A double gear for the fast end of a small robot's track drive. Measure from its outer face, positive inward, in mm.
1. Input: brass pinion, 12 teeth, module 0.4, 20 degrees, shift +0.3, centre 13.4 away, teeth from -0.4 to 4.6. This gear turns 4.58 times slower.
2. Output: drives a nylon gear, 52 teeth, module 0.5, shift -0.3, centre 16.05 away, face from 4.1 to 7.6, a further 4.33 times slower.
3. Runs free on a fixed 2 mm steel pin, between thrust faces at -0.2 and 8.2.
4. A steel gear on a parallel axle leaves 12.6 of radius at the outer end.
5. About 1,000 rpm, greased and indoors. At worst 19 N on an output tooth.
6. Quiet running matters in a classroom.
7. 10,000 a year.

Both sets of teeth can be one acetal moulding. Acetal runs quietly against brass and nylon, and turns on a steel pin without a bush. The worst load is 19 N on 3.5 mm of the small teeth, about 37 MPa at a rounded root, a little over half of acetal's strength. So the small teeth's roots have a 0.15 mm radius. Sharp corners would leave them 0.79 mm thick, where the same load at the tip gives about 46 MPa, before the notch adds its share. The radius stays clear of the nylon gear's tips, which stop 0.175 mm short of the root circle.

The ratios give 55 teeth in module 0.4 and 12 in module 0.5. The large gear is 22.6 mm across and 3 mm wide, so it ends 1.1 mm before the nylon gear. The small teeth run the full 8 mm length and form the hub. Their shift of +0.3 strengthens them, and the large gear's -0.3 matches its pinion.

Between hub and rim the web is thinned to 1.8 mm from the pinion side, with 0.7 mm fillets, to even out the wall thickness and so the shrinkage. The bore is 2.1 mm, with a lead-in at the outer face, which meets the pin first.

CAD program (FreeCAD, mm):

```python
"""First gear."""

from math import acos, cos, degrees, pi, radians, sin, tan

import FreeCAD as App
import Part
from FreeCAD import Vector

ROOT_R, LEAD_IN = 0.7, 0.3  # in the mouldings' inside corners; at the mouths of bores
TOOTH_ROOT_R = 0.15  # at the small teeth's roots; clear of the nylon gear's tips
FINE = 0.4
COARSE = 0.5
SHIFT = 0.3
BACKLASH = 0.04
PINION_TEETH, FIRST_TEETH = 12, 55
FIRST_OUT, FIRST_W = 34.6, 3
SECOND_IN = 27
WEB, END_PLAY = 1.8, 0.2
GEAR_BORE = 2.1


def polar(r, angle):
    return Vector(r * cos(radians(angle)), r * sin(radians(angle)), 0)


FIRST_IN = SECOND_IN - 2 * END_PLAY


def lead_in(places, d, z, way, size=LEAD_IN):
    """The chamfers at the mouths of bores that run from height z along way, 1 or -1."""
    return Part.makeCompound([
        Part.makeCone(d / 2 + size, d / 2 - 0.1, size + 0.1, Vector(x, y, z), Vector(0, 0, way))
        for x, y in places
    ])


def floor_edges(shape, z):
    """The edges that lie at height z."""
    return [e for e in shape.Edges if abs(e.CenterOfMass.z - z) < 1e-4]


def root_radius(module, teeth, shift):
    return module * (teeth / 2 - 1.25 + shift)


def tip_radius(module, teeth, shift):
    return module * (teeth / 2 + 1 + shift)


def gear_outline(module, teeth, shift, rounding=0):
    """Involute teeth of 20 degrees, the first on +X; rounding: the radius at roots that lie inside the base circle."""
    pressure = radians(20)
    base, root, tip = module * teeth / 2 * cos(pressure), root_radius(module, teeth, shift), tip_radius(module, teeth, shift)
    thick = module * (pi / 2 + 2 * shift * tan(pressure)) - BACKLASH

    def half(r):
        roll = acos(min(base / r, 1))
        return degrees(thick / (module * teeth) + tan(pressure) - pressure - tan(roll) + roll)

    flank = [max(base, root), (max(base, root) + tip) / 2, tip]
    step = 360 / teeth
    turn = 90 - degrees(acos(rounding / (root + rounding)))  # the angle that each rounding takes from the root circle
    foot = (root + rounding) * cos(radians(turn))  # the radius at which it meets the flank

    def side(way):
        """One side of the tooth, from root to tip."""
        edges = []
        if base > root:
            start = polar(foot, way * half(base))
            if rounding:
                centre = polar(root + rounding, way * (half(base) + turn))
                middle = centre + polar(rounding, way * (half(base) + turn / 2 - 135))
                edges.append(Part.Arc(polar(root, way * (half(base) + turn)), middle, start).toShape())
            edges.append(Part.LineSegment(start, polar(base, way * half(base))).toShape())
        edges.append(Part.Arc(*[polar(r, way * half(r)) for r in flank]).toShape())
        return edges

    tooth = side(-1)
    tooth.append(Part.Arc(*[polar(tip, way * half(tip)) for way in (-1, 0, 1)]).toShape())
    tooth += reversed(side(1))
    tooth.append(Part.Arc(polar(root, half(root) + turn), polar(root, step / 2), polar(root, step - half(root) - turn)).toShape())
    return Part.Face(Part.Wire([
        edge.rotated(Vector(0, 0, 0), Vector(0, 0, 1), k * step) for k in range(teeth) for edge in tooth
    ]))


def recess(module, teeth, z, depth):
    """The ring between a gear's hub and its rim."""
    base = Vector(0, 0, z - depth)
    outer = Part.makeCylinder(root_radius(module, teeth, -SHIFT) - 1.5, depth, base)
    hub = Part.makeCylinder(tip_radius(COARSE, PINION_TEETH, SHIFT) + 0.6, depth, base)
    return outer.cut(hub)


gear = gear_outline(FINE, FIRST_TEETH, -SHIFT).extrude(Vector(0, 0, FIRST_W))
pinion = gear_outline(COARSE, PINION_TEETH, SHIFT, TOOTH_ROOT_R).extrude(Vector(0, 0, FIRST_OUT - FIRST_IN))
gear = gear.fuse(pinion).removeSplitter()
gear = gear.cut(recess(FINE, FIRST_TEETH, FIRST_W, FIRST_W - WEB))
gear = gear.makeFillet(ROOT_R, floor_edges(gear, WEB))
gear = gear.cut(Part.makeCylinder(GEAR_BORE / 2, FIRST_OUT - FIRST_IN))
gear = gear.cut(lead_in([(0, 0)], GEAR_BORE, 0, 1))

result = gear
Part.show(result)
```
